A crosshead with two rollers is lowered by a cylinder to steady the top edge of a steel web. Two of these rods keep it square while it moves.

- Datum: the crosshead's top face in its lowest position. The crosshead is 25 mm thick, with a 17.5 mm hole under each rod.
- Each rod slides in two plain bushes of 40 mm bore and 40 mm length. The lower one starts 290 mm above the datum, and the upper one ends at 740 mm.
- Travel: 200 mm upward from the lowest position. Above the upper bush there is free room to 1,000 mm.
- The web pushes sideways with up to 0.35 kN in all, about 65 mm below the datum.
- Flux dust settles on everything. 80 a year.

The bushes give the diameter, so the questions are stiffness, length and surface. At the lowest position the push acts about 375 mm below the lower bush's middle. Half of 0.35 kN there bends a 40 mm rod by roughly a quarter of a millimetre, even if the crosshead gives no restraint. That is close enough for steadying a web.

The rod must fill the upper bush when it is down, which needs 740 mm. I make it 760, so its chamfered end stays 20 mm clear above. Raised, it reaches 960 mm.

Flux is abrasive, so I use hardened, chromed shaft bar, bought ground to size. It only needs sawing, chamfering, facing square at the lower end, and one M16 thread in that end, drilled 35 mm deep. The saw alone won't do there: a face 0.1 mm out across its 40 mm would put the rod about 0.8 mm off at the lower bush, and it would bind. A bolt up through the crosshead pulls the rod's square face down onto it.

The part in FreeCAD (millimetres):

```python
"""Guide rod."""

import FreeCAD as App
import Part
from FreeCAD import Vector

Z = Vector(0, 0, 1)
JACK_BUSH = (40, 44, 40)
JACK_ROD_TOP = 1805
CROSSHEAD = (1000, 180, 25)
CROSSHEAD_Z = 1020


def drill(piece, points, d, depth, way):
    """Holes that go into the piece from a face."""
    for point in points:
        piece = piece.cut(Part.makeCylinder(d / 2, depth, point, way))
    return piece


CENTRE = [Vector(0, 0, 0)]


def turned(*profile):
    """A piece revolved from its (diameter, z) corners."""
    points = [Vector(d / 2, 0, z) for d, z in profile]
    face = Part.Face(Part.makePolygon(points + points[:1]))
    return face.revolve(Vector(0, 0, 0), Z, 360)


def lead_in(d, z, way, size=1):
    """The two corners of a chamfered shaft end at z; way is 1 at the top end and -1 at the bottom."""
    return [(d, z - way * size), (d - 2 * size, z)][::way]


def bar(d, length):
    return turned((0, 0), *lead_in(d, 0, -1), *lead_in(d, length, 1), (0, length))


rod = bar(JACK_BUSH[0], JACK_ROD_TOP - CROSSHEAD_Z - CROSSHEAD[2])
rod = drill(rod, CENTRE, 16, 35, Z)

result = rod
Part.show(result)
```
